- The patient-side face of an X-ray detector. X-rays pass through it, and a capacitive sensor must feel a body through it.
- Datum: centre of the detector's lower face, z up. The detector body is 290 mm square.
- The sensor is a frame 306 mm square, 6 mm high, with 19 mm corners. It lies round the body from z = 0 and is bonded to this part.
- An upper cover, 350 mm square with 28 mm corners, ends at z = 38; the two should read as one housing.
- M4 threads in the detector's lower face at x, y = ±128.
- The image field is a 300 mm diagonal and must stay clear of metal.
- It may press on a patient with 200 N. Disinfected after each case.
- 200 a year.

X-rays and the sensor both rule out metal, so this is a shallow tray of 4 mm ABS, thermoformed. Its floor lies flat against the detector, which backs it when it presses on a patient.

The rim is 348 mm square, 1 mm inside the upper cover on each side, and stops 0.5 mm below it. With corners rounded by 40 mm, the rim would lie 6.4 mm inside the upper cover there, more than that cover's 4 mm wall, and the joint would stand open. So the rim's corners are rounded by 27 mm, which keeps the 1 mm all round. From there the walls lean in by 18°, which takes the corner off the housing where it swings close to a body. More lean would cost the sensor its place: inside its rounded edge the flat floor is 308 mm wide, just enough for the 306 mm frame. The lower edge is rounded by 8 mm.

Four countersunk M4 screws sit flush, so nothing catches a drape. They lie 181 mm from the centre, outside the field's 150 mm radius.

CAD program (FreeCAD, mm):

```python
"""Sensor cover. z is up, as in the brief, but the brief's datum, the detector's lower face, lies at z = 454 here."""

import math
import FreeCAD as App
import Part
from FreeCAD import Vector

Z = Vector(0, 0, 1)
SIDES = (-1, 1)
CLEARANCE = {4: 4.5}
FLUSH_HEAD = {4: 2.24 * 4}
COVER_WALL = 4
DETECTOR_SIDE = 350
DETECTOR_Z = (450, 492, 567)


def square(a, z=0):
    return [Vector(i * a / 2, k * a / 2, z) for i in SIDES for k in SIDES]


def rectangle(half, r, z):
    """A square wire with rounded corners, centred on the z axis."""
    c = half - r
    centres = [(c, c), (-c, c), (-c, -c), (c, -c)]
    arcs = [Part.makeCircle(r, Vector(x, y, z), Z, 90 * k, 90 * (k + 1)) for k, (x, y) in enumerate(centres)]
    edges = []
    for k, arc in enumerate(arcs):
        following = arcs[(k + 1) % 4]
        edges += [arc, Part.makeLine(arc.valueAt(arc.LastParameter), following.valueAt(following.FirstParameter))]
    return Part.Wire(edges)


def tapered(half, r, z, high, draft, edge):
    """A rounded square at z, drawn down with draft, and its bottom edge rounded."""
    inset = high * math.tan(math.radians(draft))
    low = z - high
    solid = Part.makeLoft([rectangle(half - inset, r - inset, low), rectangle(half, r, z)], True, True)
    return solid.makeFillet(edge, [e for e in solid.Edges if abs(e.CenterOfMass.z - low) < 0.01])


def tub(half, r, deep, edge, z, draft, wall=COVER_WALL):
    """A thermoformed cover that reaches down from its rim at z."""
    skirt, lean = 12, math.radians(draft)
    by = skirt * math.tan(lean) - wall / math.cos(lean)
    skin = tapered(half, r, z, deep, draft, edge)
    room = tapered(half + by, r + by, z + skirt, deep - wall + skirt, draft, max(edge - wall + 0.6, 2.4))
    return skin.cut(room)


def flush_hole(at, d, depth):
    """A countersunk clearance hole that runs up from a point."""
    sink = round(FLUSH_HEAD[d], 1)
    hole = Part.makeCylinder(CLEARANCE[d] / 2, depth + 0.6, at, Z)
    return hole.fuse(Part.makeCone(sink / 2, 1, sink / 2 - 1, at, Z))


def make_sensor_cover():
    half = DETECTOR_SIDE / 2 - 1
    cover = tub(half, 27, DETECTOR_Z[1] - DETECTOR_Z[0] - 0.5, 8, DETECTOR_Z[1] - 0.5, draft=18)  # its corners stay 1 mm inside the upper cover's, of 28
    return cover.cut([flush_hole(p, 4, COVER_WALL) for p in square(256, z=DETECTOR_Z[0])])


result = make_sensor_cover()
Part.show(result)
```
